Two driven wheels move a 2.9 kg robot vacuum over tiles, parquet and short rugs, and this part gives each its grip. It surrounds an ABS rim 17 mm wide, 60.4 mm in diameter at one face and tapering by 0.6° per side; walls stand 9.5 mm to either side of the rim's middle, but the one at the rim's wider face leans in to 9.0 mm under the roof, and the wheel well's roof leaves room for a radius of 33.7 mm. A spring presses each wheel down with 7.3 N, up to 14.5 N rests on it when the wheels carry everything, the drive can give 0.4 N·m, and 120,000 are needed a year.

The tyre must neither creep on the rim nor come off. I mould TPE straight over the ABS, so it bonds over the whole width. At 0.4 N·m the bond carries 13 N on some 3,200 mm², next to nothing.

The outer radius is 33 mm, 0.7 mm inside the limit, which makes the rubber about 2.9 mm thick. At 17 mm wide it has 1 mm of air on each side, narrowing to 0.5 mm under the roof at the wall that leans in, and 0.8 mm chamfers soften its edges.

Two grooves, 1 mm wide and 1.1 mm deep, run round the tread. Across them lie 24 sets of a chevron and two slanted shoulder grooves, cut to a flat floor 31.5 mm from the axis. They give edges to bite on rugs and still leave 1.3 mm of rubber over the rim. In a mould that opens along the axle the grooves would be undercuts, and the tyre couldn't be stripped out: it is bonded to a rigid rim, so its shoulders would have to be squeezed from 2.9 mm to 1.8 mm. Eight slides that draw outward therefore shape the tread, three sets of grooves each. The outer sets stand 15° off their slide's draw, which catches 0.4 mm on a depth of 1.5 mm, and the soft rubber gives way by that much.

The part in FreeCAD (millimetres):

```python
"""Tyre. Its axis is z; z = 0 is the rim's wider face, 8.5 mm from the rim's middle."""

import math

import FreeCAD as App
import Part
from FreeCAD import Vector

DRAFT = 0.6
WHEEL_R = 33
TYRE_WIDE = 17
HUB_R = 30.2
TREADS = 24


def outline(points):
    return Part.Face(Part.makePolygon(points + points[:1]))


def across(points, x0, x1):
    """A profile of (y, z) points, drawn along x."""
    return outline([Vector(x0, y, z) for y, z in points]).extrude(Vector(x1 - x0, 0, 0))


def turned(points):
    """A profile of (r, z) points, revolved about z."""
    return outline([Vector(r, 0, z) for r, z in points]).revolve(Vector(0, 0, 0), Vector(0, 0, 1), 360)


mid, floor = TYRE_WIDE / 2, WHEEL_R - 1.1
chevron = [(0.4, -3.5), (1.9, -3.5), (0.3, 0), (1.9, 3.5), (0.4, 3.5), (-1.2, 0)]
shoulders = [[(3, s * 3.5), (4.6, s * 3.5), (5.8, s * 9), (4.2, s * 9)] for s in (1, -1)]

# The bore narrows by the draft towards the top; two grooves run round the tread
section = [(HUB_R, 0), (WHEEL_R - 0.8, 0), (WHEEL_R, 0.8)]
for s in (-1, 1):
    z0, z1 = mid + s * 3.7 - 0.5, mid + s * 3.7 + 0.5
    section += [(WHEEL_R, z0), (floor, z0), (floor, z1), (WHEEL_R, z1)]
section += [
    (WHEEL_R, TYRE_WIDE - 0.8),
    (WHEEL_R - 0.8, TYRE_WIDE),
    (HUB_R - TYRE_WIDE * math.tan(math.radians(DRAFT)), TYRE_WIDE),
]
tyre = turned(section)

grooves = [across([(y, mid + z) for y, z in groove], floor - 0.4, 40) for groove in (chevron, *shoulders)]
tyre = tyre.cut([
    g.rotated(Vector(0, 0, 0), Vector(0, 0, 1), 360 * k / TREADS)
    for k in range(TREADS)
    for g in grooves
])

result = tyre.removeSplitter()
Part.show(result)
```
